In an aluminium arm that swaps machine tools, a steel lock pin slides through the plate and blocks a plunger that comes in from the side. This part guides the pin, so that the aluminium doesn't wear.

Centre: the pin's axis. z = 0: the arm's face toward the cam box.
- Hole in the arm: 24 across, 35 deep, toward +z
- Pin: 19.96 head and 13.96 stem, running freely; its 18 mm collar lands at z −3
- Plunger tip: 6 across, at z 17, from a direction 19.1° off the outward radius, counterclockwise seen from +z. It is already in place when this part is pushed in from −z
- M5 screws 19 mm either side, square to the radius
- Cam box ring at z −19, up to 2 mm nearer
- Up to 710 N sideways through the pin
- Coolant, grease; 600 a year; replaceable

Brass C360 is a good partner for a hardened pin and turns well. Both bores, the outside of the liner and the seating face are cut in one chucking, so the pin runs square to the arm.

A thin liner, 23.96 mm outside and 20 mm inside, goes 34 mm into the arm. Its 2 mm wall only has to pass the plunger's push on to the aluminium behind it. The 20 mm bore ends at z = −3, where the collar lands. Below that a 14 mm bore guides the stem for 11 mm, down to the end of a 26 mm boss at z = −14. That stays 3 mm clear of the ring at its nearest.

The plunger's tip passes through a slot 8 mm wide, turned 19.1 degrees from the radius. It starts at z = 11 and is open at the liner's end, so the bush slides in past the waiting tip.

The flange is 46 mm across and 5 mm thick, with one flat toward the hub and holes for two M5 screws.

The model, in OpenSCAD:

```openscad
// Guide bush. x points away from the arm's hub.
// The cap over the other end of the arm's hole has the same flange and diameter.

$fn = 96;
eps = 0.01;

PLAY = 0.04;  // running fits, off the shaft
M5_CLEAR = 5.5;
BODY_T = 35;
LOCK_X = 52;
LOCK_Y = -18;
LOCK_Z = -3;
LOCK_BORE = 20;
STEM_BORE = 14;
CAP_D = 26;
CAP_CHAMFER = 1;
CAP_FLANGE_D = 46;
CAP_FLANGE_T = 5;
CAP_FLAT = 16;
CAP_SCREWS = [[0, 19], [0, -19]];
CAP_ANGLE = atan2(LOCK_Y, LOCK_X);
BUSH_H = 14;
LINER_SEAT_D = 24;
LINER_L = BODY_T - 1;  // the bush's liner carries the lock pin through the body
WINDOW_W = 8;
WINDOW_Z = 11;  // slot in the liner: it lets the plunger's tip in, and air and coolant through

// The flange of a cap or bush.
module flange() {
    difference() {
        circle(d = CAP_FLANGE_D);
        translate([-CAP_FLAT - CAP_FLANGE_D, -CAP_FLANGE_D / 2])
            square(CAP_FLANGE_D);
        for (p = CAP_SCREWS)
            translate(p) circle(d = M5_CLEAR);
    }
}

module bush() {
    difference() {
        union() {
            translate([0, 0, -CAP_FLANGE_T])
                linear_extrude(CAP_FLANGE_T) flange();

            // spigot, chamfered at its lower end
            rotate_extrude()
                polygon([
                    [0, -BUSH_H],
                    [CAP_D / 2 - CAP_CHAMFER, -BUSH_H],
                    [CAP_D / 2, -BUSH_H + CAP_CHAMFER],
                    [CAP_D / 2, 0],
                    [0, 0]
                ]);

            // liner
            translate([0, 0, -eps])
                cylinder(d = LINER_SEAT_D - PLAY, h = LINER_L + eps);
        }

        // stem bore, opened up for the lock pin
        translate([0, 0, -BUSH_H - eps])
            cylinder(d = STEM_BORE, h = BUSH_H + LINER_L + 2 * eps);
        translate([0, 0, LOCK_Z])
            cylinder(d = LOCK_BORE, h = LINER_L - LOCK_Z + eps);

        // window
        translate([0, 0, WINDOW_Z])
            rotate([0, 0, -CAP_ANGLE])
                translate([0, -WINDOW_W / 2, 0])
                    cube([LINER_SEAT_D, WINDOW_W, LINER_L]);
    }
}

bush();
```
